Between a gear's bushing and the start of the thread on an actuator's lead screw there is a gap of 6.4 mm, which has to pass 900 N of thrust and stop the plastic nut if it overruns its inner end. The journal here is 7.9 mm across with flats 6.4 mm apart, the same flats that set the bushing's six splines; the nut's hub is 15.6 mm across with a thread cut to 12.5 mm, and its fins pass outside that hub. The gear goes on last, over this part, and has a 13 mm bore with six slots, 4.3 mm wide and 15.8 mm across; 50,000 screws are built a year.

A plain ring that passes the gear's 13 mm bore would hardly reach past the nut's 12.5 mm thread, and the nut would stop almost wholly on the ends of its own thread. So the sleeve has splines of its own, which slip through the gear's slots. Its core is 12.8 mm across, and the six splines are 3.4 mm wide and 14.4 mm across. That gives the hub a seat outside its thread and still clears the fins.

The splines must stand in line with those of the bushing, or the gear won't slide across. The bore therefore has flats 6.5 mm apart, which set the sleeve on the journal. They don't set it closely enough for splines that fill the gear's slots: with 0.1 mm of play over the flats, sleeve and bushing can each turn 1.25° either way, so the screw's lock nut can clamp them 2.5° apart before the gear goes on. With splines 4.1 mm wide on the sleeve, the gear's slots would take only about 1.3°. With 3.4 mm they take about 4.3°, so the gear slides across without a gauge to line the two up. The narrower splines cost about a seventh of the seat outside the nut's thread, and leave 22 mm² of it.

Its length is 6.4 mm, the full gap, so thrust goes straight through from thread to bushing. The section is the same all along, which lets us press it in sintered steel in one level, with no cutting.

The model, in FreeCAD:

```python
"""Stop sleeve. Spaces the gear bushing from the thread and is the nut's inner hard stop."""

import math
import FreeCAD as App
import Part
from FreeCAD import Vector

OVERTRAVEL = 2  # from where a limit switch trips to the hard stop
EDGE = 0.4
NUT_Z = 53
THREAD_Z = NUT_Z - OVERTRAVEL
JOURNAL_D = 8
JOURNAL_FLATS = 6.5
PLATE_Z = 38
SPLINES = 6
SPLINE_D = 15.6
SPLINE_W = 4.2
SLEEVE_ROOT, SLEEVE_D, SLEEVE_PLAY = 12.8, 16, 0.8  # the play comes off the splines' width, and off their radius
FACE_W = 6
GEAR_Z = PLATE_Z + 0.6
SLEEVE_Z = GEAR_Z + FACE_W


def polar(radius, angle):
    return Vector(radius * math.cos(angle), radius * math.sin(angle), 0)


def journal_outline(play=0.0):
    """The screw's rear journal, with two driving flats."""
    r = (JOURNAL_D - play) / 2
    y = (JOURNAL_FLATS - play) / 2
    x = math.sqrt(r**2 - y**2)
    return Part.Face(Part.Wire([
        Part.Arc(Vector(x, -y, 0), Vector(r, 0, 0), Vector(x, y, 0)).toShape(),
        Part.LineSegment(Vector(x, y, 0), Vector(-x, y, 0)).toShape(),
        Part.Arc(Vector(-x, y, 0), Vector(-r, 0, 0), Vector(-x, -y, 0)).toShape(),
        Part.LineSegment(Vector(-x, -y, 0), Vector(x, -y, 0)).toShape(),
    ]))


def spline_outline(root, play=0.0, tip=SPLINE_D):
    r = tip / 2 + play
    w = (SPLINE_W + play) / 2
    pitch = 2 * math.pi / SPLINES

    # upper half of the spline on +x, its tip corner rounded by EDGE
    center = Vector(math.sqrt((r - EDGE)**2 - (w - EDGE)**2), w - EDGE, 0)
    angle = math.atan2(center.y, center.x)
    foot = Vector(math.sqrt((root / 2)**2 - w**2), w, 0)
    flank = Vector(center.x, w, 0)
    corner = center + polar(EDGE, (angle + math.pi / 2) / 2)
    top = polar(r, angle)

    # lower half
    foot2, flank2, corner2, top2 = [Vector(p.x, -p.y, 0) for p in (foot, flank, corner, top)]
    next_foot = polar(root / 2, pitch - math.atan2(foot.y, foot.x))

    spline = [
        Part.LineSegment(foot2, flank2).toShape(),
        Part.Arc(flank2, corner2, top2).toShape(),
        Part.Arc(top2, Vector(r, 0, 0), top).toShape(),
        Part.Arc(top, corner, flank).toShape(),
        Part.LineSegment(flank, foot).toShape(),
        Part.Arc(foot, polar(root / 2, pitch / 2), next_foot).toShape(),
    ]
    edges = []
    for i in range(SPLINES):
        edges += [e.rotated(Vector(0, 0, 0), Vector(0, 0, 1), i * 360 / SPLINES) for e in spline]
    return Part.Face(Part.Wire(edges))


height = Vector(0, 0, THREAD_Z - SLEEVE_Z)
sleeve = spline_outline(SLEEVE_ROOT, -SLEEVE_PLAY, SLEEVE_D).extrude(height)  # the output gear slips over it, however it was clamped on the flats
sleeve = sleeve.cut(journal_outline().extrude(height))

result = sleeve
Part.show(result)
```
